Sealed 12 mm carrier tape leaves a packing machine over a driven sprocket, and this roller on a hinged lever keeps the tape down on the sprocket's 2.9 mm wide rim, from which round pins 1.4 mm thick stand up 1.2 mm. The rim's edge toward the lever has a chamfer of 0.2 mm, so its flat ends 1.25 mm from the pins' middle on that side. Measured from the lever's face, the tape lies between 10 and 22 mm and the pins' middle at 11.75 mm; the roller turns on a steel pin with a shoulder 5.96 mm thick and 16 mm long, whose axis is 7.5 mm above the rim when the lever is down. The lever can slide 0.3 mm on its own pivot, back from the roller toward the wall; the measures from its face hold while it is forward. A spring of about 8 N pulls the lever 51 mm from its pivot and the roller sits 18 mm from it, which gives 8 x 51 / 18 = 23 N, at tape speeds up to 0.4 m/s, dry and without service, for 100 machines a year.

The tape has to be pressed on both sides of the pins without the roller touching them. A groove 2.05 mm wide and 1.7 mm deep clears the pins by 0.25 mm toward the lever, 0.4 mm at the other side and 0.5 mm at their tips. It is narrower than the 2.9 mm rim, so the roller's lands still press the tape against the rim in front of and behind the pins.

The outside is 15 mm, twice the axis height. The length of 15.8 mm leaves 0.2 mm of end play on the pin, 0.1 mm each way. A length of 15.6 mm, with 0.2 mm each way, would be too short together with the lever's play: a groove of 2.2 mm midway over the pins could then stand 0.2 + 0.3 = 0.5 mm off their middle, where it runs 0.1 mm into the pins and the land beside the lever is 1.1 + 0.5 - 1.25 = 0.35 mm off the rim's flat. So the groove's edge toward the lever is only 0.95 mm from the pins' middle, and the other edge 1.1 mm.

The lever's designer is asked for a shim ring 0.2 mm thick on the lever's pivot, between lever and wall, which leaves the lever 0.1 mm to slide. The groove then shifts at most 0.1 + 0.1 = 0.2 mm toward the wall and 0.1 mm away from it, which clears the pins by at least 0.95 - 0.1 - 0.7 = 0.15 mm and leaves each land at least 1.25 - 0.95 - 0.2 = 0.1 mm over the flat. The roller needs that ring: without it the groove can shift 0.1 + 0.3 = 0.4 mm toward the wall, where it touches the pins and the land beside the lever is 0.95 + 0.4 - 1.25 = 0.1 mm off the flat.

Acetal runs dry on steel, so the 6.1 mm bore needs neither bush nor grease: 23 / (6 x 15.8) = 0.24 N/mm² is a light load for it. It is also kind to the tape. A round, grooved piece at 100 a year is turned from rod in one clamping.

CAD program (build123d, mm):

```python
"""Pressure roller."""

from build123d import *


def span(middle, width):
    return middle - width / 2, middle + width / 2


TAPE_EDGE = 78
HOLE_LINE = TAPE_EDGE - 1.75
SPROCKET_PIN_D = 1.4
LEVER_FACE = 88
PRESSURE_ROLLER_D = 15


def outline(plane, points):
    """A sketch through the points; a third number rounds that corner."""
    with BuildSketch(plane) as sketch:
        Polygon(*[point[:2] for point in points], align=None)
        for point in points:
            if len(point) > 2 and point[2]:
                fillet(sketch.vertices().sort_by_distance((*point[:2], 0))[0], point[2])
    return sketch.sketch


def revolved(points, mode=Mode.ADD):
    """Revolves an outline of (radius, z) about z."""
    add(revolve(outline(Plane.XZ, points), Axis.Z, mode=Mode.PRIVATE), mode=mode)


def stepped(start, steps, edge=0.5):
    """A turned piece along z from start, by steps of (diameter, z at its end), chamfered at both ends."""
    points, z = [], start
    for d, end in steps:
        points += [(d / 2, z), (d / 2, end)]
        z = end
    first, last = points[0][0], points[-1][0]
    revolved([(0, start), (first - edge, start), (first, start + edge), *points[1:-1], (last, z - edge), (last - edge, z), (0, z)])


pins = span(LEVER_FACE - HOLE_LINE, SPROCKET_PIN_D)
groove = pins[0] - 0.25, pins[1] + 0.4  # room for the sprocket's pins; less toward the lever, where the rim's flat ends sooner
with BuildPart() as roller:
    stepped(0.1, [(PRESSURE_ROLLER_D, groove[0]), (PRESSURE_ROLLER_D - 3.4, groove[1]), (PRESSURE_ROLLER_D, 15.9)])
    Hole(3.05)

result = roller.part
```
